Inside a robot's head, one bracket holds a lidar and a depth camera in a fixed position to each other.

- Datum: the centre of the lidar's mounting face. The lidar hangs below it; x is forward, z up.
- Lidar: 265 g, 65 x 65 mm, four M3 screws at x ±18, y ±24. Its view begins 34 mm below the datum and must stay free.
- Camera: 72 g, two M3 screws 45 mm apart across the head. The middle of its back is at x 42.6, z -13.7, and it looks forward and 48° down.
- The head's two shells are screwed to the bracket from left and right with M3 screws, at x ±12, z -14. Their seats are 74 mm apart.
- Shocks of about 10 g while walking.
- 4,000 a year.

Three mounting directions in one light piece suit folded sheet. At 4,000 a year it is laser-cut from 2 mm aluminium 5052-H32, which bends without cracking at a 2 mm inside radius. Three folds do it.

The roof carries the lidar from above. Two sides fold down to the head shells, 74 mm apart outside, which leaves 2.5 mm beside the lidar's body. They end 21 mm below the roof's underside, well above the lidar's view.

In front, a neck 34 mm wide widens to 56 mm and folds back under by 138°, so that the tongue faces 48° down for the camera. At 10 g the camera's 7 N, about 30 mm out, puts only some 9 MPa on the neck.

Sheet this thin holds no good M3 thread, so the sides have 4.2 mm holes for clinch nuts. The sensors' screws pass through 3.4 mm holes.

The part in CadQuery (millimetres):

```python
"""Sensor bracket. X is forward and z up; the datum, the centre of the lidar's mounting face, lies at (-6, 0, 495)."""

import math
import cadquery as cq

CLEAR = {2: 2.4, 2.5: 2.9, 3: 3.4, 4: 4.5, 5: 5.5}
LIDAR_X, LIDAR_TOP, CAMERA, CAMERA_TILT = -6, 495, (45, 472), 48  # x and z of the lidar's mounting face; x and z of the middle of the camera's body; degrees that it looks down


def tan(degrees):
    return math.tan(math.radians(degrees))


def polar(r, degrees, at=(0, 0)):
    return at[0] + r * math.cos(math.radians(degrees)), at[1] + r * math.sin(math.radians(degrees))


BRACKET_HALF, BRACKET_SCREWS = 37, [(-18, 481), (6, 481)]
SHEET, BEND_R, BRACKET_X, BRACKET_HEM, TONGUE_HALF, CAMERA_HALF, CAMERA_DEEP = 2, 2, (-31, 15), 474, 17, 28, 25
LIDAR_HOLES, CAMERA_HOLES = [(x, y) for x in (-18, 18) for y in (-24, 24)], (-22.5, 22.5)
CAMERA_BACK = polar(-CAMERA_DEEP / 2, -CAMERA_TILT, CAMERA)
CAMERA_PLANE = cq.Plane((CAMERA_BACK[0], 0, CAMERA_BACK[1]), (0, 1, 0), (math.cos(math.radians(CAMERA_TILT)), 0, -math.sin(math.radians(CAMERA_TILT))))
FOLD = (CAMERA_BACK[0] + (LIDAR_TOP - BEND_R - CAMERA_BACK[1]) * tan(CAMERA_TILT) - (BEND_R + SHEET) / math.cos(math.radians(CAMERA_TILT)), LIDAR_TOP - BEND_R)  # centre of the front bend
FOLD_SHOULDER, FOLD_TAIL = 10, 6


def arch(half, top, r):
    """A block as long as the bracket, from its hem to the top, with rounded upper edges."""
    return (
        cq.Workplane("XY", origin=(BRACKET_X[0], 0, BRACKET_HEM))
        .box(BRACKET_X[1] - BRACKET_X[0], 2 * half, top - BRACKET_HEM, centered=(False, True, False))
        .edges("|X and >Z")
        .fillet(r)
    )


def make_sensor_bracket():
    """Carries the lidar under its roof and the depth camera on its folded tongue."""
    top, outer, end = LIDAR_TOP + SHEET, BEND_R + SHEET, polar(-FOLD_TAIL, 90 - CAMERA_TILT, CAMERA_BACK)
    shoulder, middle = FOLD[0] - FOLD_SHOULDER, (90 - CAMERA_TILT) / 2

    roof = arch(BRACKET_HALF, top, outer).cut(arch(BRACKET_HALF - SHEET, LIDAR_TOP, BEND_R))
    tongue = (
        cq.Workplane("XY", origin=(BRACKET_X[1], 0, LIDAR_TOP))
        .box(shoulder - BRACKET_X[1], 2 * TONGUE_HALF, SHEET, centered=(False, True, False))
    )
    fold = (
        cq.Workplane("XZ")
        .moveTo(shoulder, LIDAR_TOP)
        .lineTo(shoulder, top)
        .lineTo(FOLD[0], top)
        .threePointArc(polar(outer, middle, FOLD), polar(outer, -CAMERA_TILT, FOLD))
        .lineTo(*end)
        .lineTo(*polar(-SHEET, -CAMERA_TILT, end))
        .lineTo(*polar(BEND_R, -CAMERA_TILT, FOLD))
        .threePointArc(polar(BEND_R, middle, FOLD), (FOLD[0], LIDAR_TOP))
        .close()
        .extrude(CAMERA_HALF, both=True)
    )

    return (
        roof.union(tongue).union(fold)
        .copyWorkplane(cq.Workplane("XZ", origin=(0, -BRACKET_HALF, 0)))
        .pushPoints(BRACKET_SCREWS)
        .hole(4.2)
        .copyWorkplane(cq.Workplane("XY", origin=(LIDAR_X, 0, top)))
        .pushPoints(LIDAR_HOLES)
        .hole(CLEAR[3], SHEET + 0.5)
        .copyWorkplane(cq.Workplane(CAMERA_PLANE))
        .pushPoints([(y, 0) for y in CAMERA_HOLES])
        .hole(CLEAR[3], SHEET + 0.5)
    )


result = make_sensor_bracket()
```
